Design the rod by which a laboratory clamp holds an underwater gripper. The rod also carries the gripper's water. Heights are from the top face of the foot plate.

- Clamp: takes round rods of 12 to 20 mm, over 40 mm of length.
- Foot plate: acrylic, 4 mm thick, with a 14 mm through hole. The joint is permanent and should not have to hold water.
- Supply fitting, on top: M10 × 1, stud 8 mm, sealed by a 10 × 1 O-ring under its hexagon.
- Outlet fitting, at the side and below the clamp: M5, stud 4.5 mm, hexagon 8 mm across flats, sealed by a 5 × 1 O-ring.
- Water at up to 130 kPa; air bubbles should be visible.
- A knock of 50 N acts sideways, 56 mm below the foot's top face.
- Sea water; ten a year.

Visible bubbles and a cemented joint to an acrylic plate both point to clear acrylic. An 18 mm polished bar fits the clamp and needs no turning outside, except for the spigot and the chamfer at the top.

The spigot is 13.9 mm, with 0.1 mm of play for cement, and 3.4 mm long, so it stays inside the 4 mm plate. The 6 mm bore comes from the top and stops short of it. The spigot is therefore solid: the cement gets wet only from outside and holds back none of the supply water, and the knock gives 50 × 56 N mm on its full section, 10.6 MPa.

The outlet is at 25 mm. A 10 mm spot face, 7.5 mm from the axis, gives the hexagon a flat seat and leaves 4.5 mm to the bore, the stud's length. Both O-rings lie in recesses 0.8 mm deep and are squeezed by a fifth. At 90 mm long, the rod leaves about 60 mm above the outlet for the clamp.

CAD program (FreeCAD, mm):

```python
"""Stem."""

import math
import FreeCAD as App
import Part
from FreeCAD import Vector

PORT_D = 5
STEM_D, STEM_CHAMFER = 18, 0.5
STEM_L = 90
STEM_BORE, STEM_BORE_DEPTH = 6, 68
FOOT_BORE, SPIGOT_L, CEMENT_PLAY = 14, 3.4, 0.1
SPIGOT_D = FOOT_BORE - CEMENT_PLAY
OUTLET_Z = 25
SPOT_D, SPOT_AT = 10, 7.5
INLET_D = 10
INLET_CORE = 9
INLET_TAP, INLET_DRILL = 10, 13
OUTLET_RECESS, INLET_RECESS, RECESS_H = 7.2, 12.2, 0.8  # for the O-rings 5 x 1 and 10 x 1 under the fittings' hexagons
OUTLET = Vector(SPOT_AT, 0, OUTLET_Z)
X = Vector(1, 0, 0)


def cone(d):
    """The height of a 118 degree drill point."""
    return d / 2 / math.tan(math.radians(59))


def drilled(d, depth, tap_d=0, tap_depth=0):
    """The solid of a drilled hole that goes down from z = 0, with its thread and the drill's point."""
    hole = Part.makeCylinder(d / 2, depth, Vector(0, 0, -depth))
    hole = hole.fuse(Part.makeCone(0, d / 2, cone(d), Vector(0, 0, -depth - cone(d))))
    if tap_d:
        hole = hole.fuse(Part.makeCylinder(tap_d / 2, tap_depth, Vector(0, 0, -tap_depth)))
    return hole.removeSplitter()


inlet = drilled(INLET_CORE, INLET_DRILL, INLET_D, INLET_TAP)
bore = drilled(STEM_BORE, STEM_BORE_DEPTH)

stem = Part.makeCylinder(STEM_D / 2, STEM_L)
stem = stem.fuse(Part.makeCylinder(SPIGOT_D / 2, SPIGOT_L, Vector(0, 0, -SPIGOT_L))).removeSplitter()
rims = [
    e for e in stem.Edges
    if isinstance(e.Curve, Part.Circle)
    and (abs(e.CenterOfMass.z + SPIGOT_L) < 1e-4 or abs(e.CenterOfMass.z - STEM_L) < 1e-4)
]
stem = stem.makeChamfer(STEM_CHAMFER, rims)

top = Vector(0, 0, STEM_L)
stem = stem.cut(inlet.translated(top))
stem = stem.cut(bore.translated(top))
stem = stem.cut(Part.makeCylinder(INLET_RECESS / 2, RECESS_H, Vector(0, 0, STEM_L - RECESS_H)))

# Outlet, on a spot face
spot = Part.makeCylinder(SPOT_D / 2, STEM_D / 2, OUTLET, X)
spot.rotate(OUTLET, X, 90)  # turns the seam to the side, clear of the stem
stem = stem.cut(spot)
stem = stem.cut(Part.makeCylinder(OUTLET_RECESS / 2, RECESS_H, OUTLET - X * RECESS_H, X))
stem = stem.cut(Part.makeCylinder(PORT_D / 2, SPOT_AT, OUTLET - X * SPOT_AT, X))

result = stem.removeSplitter()
Part.show(result)
```
